Between a lever and two toothed jaws in a sheet metal shrinker slides a block that turns a 20 kN downward push into a squeeze, over 4.6 mm of travel. The lever's pad, 25 mm wide with a 15 mm radius, bears on the block's flat top about 2 mm ahead of its middle; the jaws' backs slope at 30° and, if extended, would meet on the centre line 10.8 mm below that top, and the pair closes from 42 to 39 mm in width. The block moves in a guide 42 mm wide and 26.3 mm deep, whose front corners have 1.5 mm inner radii, and between two wire legs that come to 39.3 mm apart. Yearly need: 3,000.

The underside is a hollow V at the jaws' 30°, so both jaws slide toward the middle as the block goes down. Ramps and top both see hard contact: the pad alone presses with about 1.4 GPa. The block is therefore milled from 42CrMo4, hardened right through to about 53 HRC, and ground on the ramps.

A grinding wheel cannot finish a sharp inside corner, so a 6 mm round relief runs along the V's root. It leaves 9.3 mm of steel under the pad, the thinnest place in the block.

The width is 39 mm, which passes between the wire's legs. The depth of 25.8 mm leaves 0.5 mm of play in the guide. The front corners are chamfered 1.5 mm to clear the guide's bends. There are no holes or threads, since the lever presses the block down and the jaws lift it again.

CAD program (CadQuery, mm):

```python
"""Upper block, drawn upside down: its flat top lies at Z = 0, the V opens toward +Z and the front faces -X."""

from math import radians, tan
import cadquery as cq

WIDTH = 42
LEDGE = 25.5
FRONT_PIVOT = (40.5, 98.5)
BAR = 25
NOSE_UP = 12
PAD_X = -31
PAD_R = 15
DEPTH = 25.8
CORNER = 1.5
UPPER_W, RAMP, RELIEF_D = 39, 30, 6
JAW_H = 9
OPENING = 3
PRESSURE = cq.Location(cq.Vector(*FRONT_PIVOT), cq.Vector(0, 0, 1), -NOSE_UP)
PAD = (PAD_X, PAD_R - BAR / 2)
STACK_TOP = (PRESSURE * cq.Location(cq.Vector(*PAD))).toTuple()[0][1] - PAD_R
STACK = (STACK_TOP - LEDGE - OPENING) / 2  # one block with its jaws
SLOPE = tan(radians(RAMP))
VEE_ROOT = STACK - JAW_H - WIDTH / 2 * SLOPE
RELIEF_Z = VEE_ROOT + RELIEF_D / 4


def block_outline(width):
    root, half = VEE_ROOT, width / 2
    return [(-half, 0), (half, 0), (half, root + half * SLOPE), (0, root), (-half, root + half * SLOPE)]


# the front corners clear the guide's bends
block = (
    cq.Workplane("YZ")
    .polyline(block_outline(UPPER_W))
    .close()
    .extrude(DEPTH / 2, both=True)
    .edges("|Z and <X")
    .chamfer(CORNER)
)
relief = cq.Workplane("YZ").center(0, RELIEF_Z).circle(RELIEF_D / 2).extrude(DEPTH, both=True)

result = block.cut(relief)
```
